Turning a crank outside a band saw's housing tightens its drive belt. This rod links the crank to a sliding roller carrier inside. Distances are from the right wall's outer face.

- The wall is 2.5 mm thick, with an 8.3 mm hole.
- Outside, the crank's hub has an 8 mm bore 28 mm long, and a 3 mm cross pin 8.1 mm from the wall.
- A bought set collar of 8 mm bore sits against the wall's inner face.
- The carrier has an M8 thread 25 mm long. Over its 44 mm of travel this thread lies between 297 and 367 mm inside.
- The belt pulls the carrier away from the wall with about 100 N. The setting must hold when the crank is let go.
- The frame's column starts 407 mm inside.
- Sawdust, no moisture. 1,500 rods are made yearly.

The belt pulls this rod and never pushes it, so a long, slim rod cannot buckle. On the M8 thread's 36.6 mm2, 100 N is under 3 MPa. One diameter of 8 mm therefore serves for hub, collar, wall and thread, and the bar needs no steps. Free-cutting steel threads cleanly, and zinc keeps rust off.

The rod is 389 mm long. Its M8 thread covers the inner 80 mm. The carrier uses 69 mm of that, its 44 mm of travel and its own 25 mm, so thread is left at both ends. With a pitch of 1.25 mm, the full travel takes 35 turns. The thread rises by only about 3 degrees, so friction holds the setting without a lock.

At the other end the rod enters the hub by 20 mm. The 3 mm cross hole stands 12 mm from its tip, which leaves solid steel beyond the pin. Both ends have 0.8 mm chamfers, which lead the rod into the nut and the hub.

CAD program (OpenSCAD, mm):

```openscad
// Belt rod. z = 0 is its inner, threaded end, 369 mm inside the right wall's
// outer face; z runs outward to the crank. SIDE_X (that face) and BELT_ROD_END
// (the inner end) are measured from the stand's middle, positive to the right.

$fn = 96;

SIDE_X = 247;
BELT_ROD_END = -122;
CRANK_PIN = 8;
BELT_ROD_PIN = SIDE_X + 0.1 + CRANK_PIN - BELT_ROD_END;

ROD_D = 8;
ROD_LENGTH = BELT_ROD_PIN + 12;
CHAMFER = 0.8;
PIN_HOLE_D = 3;

// Upright rod from z = 0, chamfered at both ends.
module rod(d, length, c) {
    rotate_extrude()
        polygon([
            [0, 0],
            [d / 2 - c, 0],
            [d / 2, c],
            [d / 2, length - c],
            [d / 2 - c, length],
            [0, length]
        ]);
}

difference() {
    rod(ROD_D, ROD_LENGTH, CHAMFER);

    translate([0, 0, BELT_ROD_PIN])
        rotate([90, 0, 0])
            cylinder(d = PIN_HOLE_D, h = ROD_D + 2, center = true);
}
```
